- Shaft for the gear sector in a pressure gauge's movement.
- Datum: the rear plate's inner face, z = 0, forward.
- Bearings: 1.3 mm holes in two brass plates, each 0.8 thick, inner faces at z = 0 and 7.0. The shaft's ends must not stand out behind the rear plate, and it must always turn freely.
- Sector: 0.8 thick, rear face at z = 5.0, bore 1.600 to 1.606. It must neither slip nor wobble, since its teeth drive a pinion at ten times the angle.
- Motion: 35° to and fro, slowly, under a light hairspring.
- Dry, unlubricated, -20 to 60 °C.
- 200,000 a year.

Wobble at the sector comes from pivots and seat that don't share an axis, so all of them are turned in one chucking. Nickel silver machines cleanly, doesn't rust, and runs well in brass without oil.

From the rear there is a pivot of 1.26, then a 2.5 collar up to z = 5.0, against which the sector is pressed home. The seat is 1.62 and held to ±0.003, so it is 0.011 to 0.023 tight in the bore. Ahead of it a cone 0.3 long falls to 1.52 and leads the sector on.

The shoulders stand 0.15 from each plate, which leaves 0.3 of end play in all. The pivots are 0.8 long, so the rear one is at most flush with its plate. Both have 0.15 chamfers to find their holes.

The part in FreeCAD (millimetres):

```python
"""Arbor."""

import FreeCAD as App
import Part
from FreeCAD import Vector

PRESS = 0.02
PLAY = 0.04
PAD_Z = 6.5
PLATE_T = 0.8
PLATE_GAP = 7
PIVOT_D, SHAFT_D, SHAFT_CHAMFER, SHAKE = 1.3, 1.6, 0.15, 0.15
ARBOR_D = 2.5
LEAD = 0.1
LEAD_L = 0.3
SECTOR_Z = 12.3
BACK_Z = PAD_Z + PLATE_T
FRONT_Z = BACK_Z + PLATE_GAP
SHAFT_START = SHAKE - PLATE_T
JOURNAL = PIVOT_D - PLAY
SHAFT = SHAFT_D + PRESS
PIVOT = (JOURNAL, PLATE_T)
ARBOR_STEPS = [PIVOT, (ARBOR_D, SECTOR_Z - BACK_Z - SHAKE), (SHAFT, FRONT_Z - SHAKE - LEAD_L - SECTOR_Z), (SHAFT, LEAD_L, SHAFT - LEAD), PIVOT]


def half_section(steps, start):
    """(radius, z) round a stepped pin, from its steps."""
    points = [(0, start)]
    for d, length, *cone in steps:
        points += [(d / 2, start), ((cone[0] if cone else d) / 2, start + length)]
        start += length
    return list(dict.fromkeys([*points, (0, start)]))


points = [Vector(r, 0, z) for r, z in half_section(ARBOR_STEPS, SHAFT_START)]
profile = Part.Face(Part.makePolygon(points + points[:1]))
arbor = profile.revolve(Vector(0, 0, 0), Vector(0, 0, 1), 360)

faces = sorted(arbor.Faces, key=lambda face: face.CenterOfMass.z)
result = arbor.makeChamfer(SHAFT_CHAMFER, faces[0].Edges + faces[-1].Edges)
Part.show(result)
```
